- One bottom side rail of a chiller's welded frame; it also carries the outer feet of the pump's motor.
- It fits between two corner posts 660.2 mm apart, made of 25.4 mm square tube. Positions below are from mid-length, positive toward the front.
- A 3 mm floor plate meets its inner face, with the tops flush. Two 19 mm ribs under the plate end there too, at -180 and +180 mm. Caster plates are welded underneath, centred at -305 and +305 mm.
- Motor feet: two M8 bolts from above, at 32.9 and 109.1 mm, 16.5 mm in from the frame's outer face.
- A thin drip plate lies on top, held by M5 screws at -174 and -7 mm; the second also takes an earth lead.
- Worst load: half the 177 kg machine, taken at mid-length between the casters. Pump and motor are about 17 kg of it.
- Meltwater may drip nearby.
- Quantity: 150 a year.

This rail is a beam between two casters that must also offer threads in a closed section. Square tube of 25.4 x 3 mm in S235 matches the posts and gives flat faces for floor and casters. It is sawn, drilled in a jig, and coated with the welded frame. The hole at -7 mm and its rim must be masked for this, because the earth lead there relies on its rivet nut touching bare steel.

Half the machine at mid-length gives 870 x 610 / 4 = 133 N m. Through a motor hole about 1,130 mm³ of section modulus remains, so the stress is at most 117 MPa, half of yield.

No nut can be held inside the tube. The motor's two holes are therefore 11 mm, for threaded M8 bushes welded in from above. They sit 3.8 mm inboard of the rail's centreline to meet the motor's feet, and still clear the inside of the side wall by 0.4 mm. The drip plate's two holes are 7 mm, for M5 rivet nuts, which are also set from outside. All holes go through the top wall only, which leaves the lower one whole. There are only these four, and their screws fill them. An open hole would let dripping water into a tube that both posts close and that has no drain: it would stay there, and rust the rail from inside.

The model, in build123d:

```python
"""Pump rail."""

from build123d import *

DOWN = (0, 0, -1)
CUT, SIDES = Mode.SUBTRACT, (-1, 1)
RIVET_HOLE = 7
TUBE, TUBE_WALL, TUBE_R = 25.4, 3, 4
FRAME_L = 711
FRAME_W = 495
PAD_T = 2
CASTER_T = 8
BASE_Z = PAD_T + CASTER_T
FLOOR_Z = BASE_Z + TUBE
END_X, SIDE_Y = FRAME_L / 2, FRAME_W / 2
POST_Y = SIDE_Y - TUBE / 2
IN_X = END_X - TUBE
EARTH_X, RAIL_SCREW_X = -7, -174
SHAFT_HEIGHT, SHOULDER_U, FOOT_SETBACK, FOOT_PITCH = 88.9, 5, 69.85, (76.2, 124)  # NEMA 56C: D, the shaft's shoulder, BA, 2F and 2E
PUMP = Vector(-32, -169, FLOOR_Z + SHAFT_HEIGHT)
MOTOR_FEET = [(PUMP.X - SHOULDER_U + FOOT_SETBACK + k * FOOT_PITCH[0], PUMP.Y + s * FOOT_PITCH[1] / 2) for s in SIDES for k in (0, 1)]
RAIL_BUSH_D = 11


def block(xs, ys, zs, mode=Mode.ADD, r=0, about=Axis.Z):
    """A box between limits, with the edges along one axis rounded."""
    box = Solid.make_box(xs[1] - xs[0], ys[1] - ys[0], zs[1] - zs[0], Plane((xs[0], ys[0], zs[0])))
    add(box.fillet(r, box.edges().filter_by(about)) if r else box, mode=mode)


def rods(starts, way, d, length, mode=Mode.ADD):
    add([Solid.make_cylinder(d / 2, length, Plane(Vector(start), z_dir=way)) for start in starts], mode=mode)


def drill(starts, way, d, depth):
    rods(starts, way, d, depth, CUT)


def square_tube(axis, start, end, size=TUBE, wall=TUBE_WALL, r=TUBE_R):
    for inset, mode in ((0, Mode.ADD), (wall, CUT)):
        limits = [(start, end) if along else (inset - size / 2, size / 2 - inset) for along in axis.direction]
        block(*limits, mode, r - inset, axis)


def side_rail():
    with BuildPart() as rail:
        square_tube(Axis.X, -IN_X, IN_X)
    return rail.part


with BuildPart() as rail:
    add(side_rail())
    drill([(x, y + POST_Y, TUBE / 2) for x, y in MOTOR_FEET[:2]], DOWN, RAIL_BUSH_D, TUBE_WALL)  # welded bushes M8
    drill([(x, 0, TUBE / 2) for x in (EARTH_X, RAIL_SCREW_X)], DOWN, RIVET_HOLE, TUBE_WALL)  # rivet nuts M5; mask hole and rim at EARTH_X before coating

result = rail.part
```
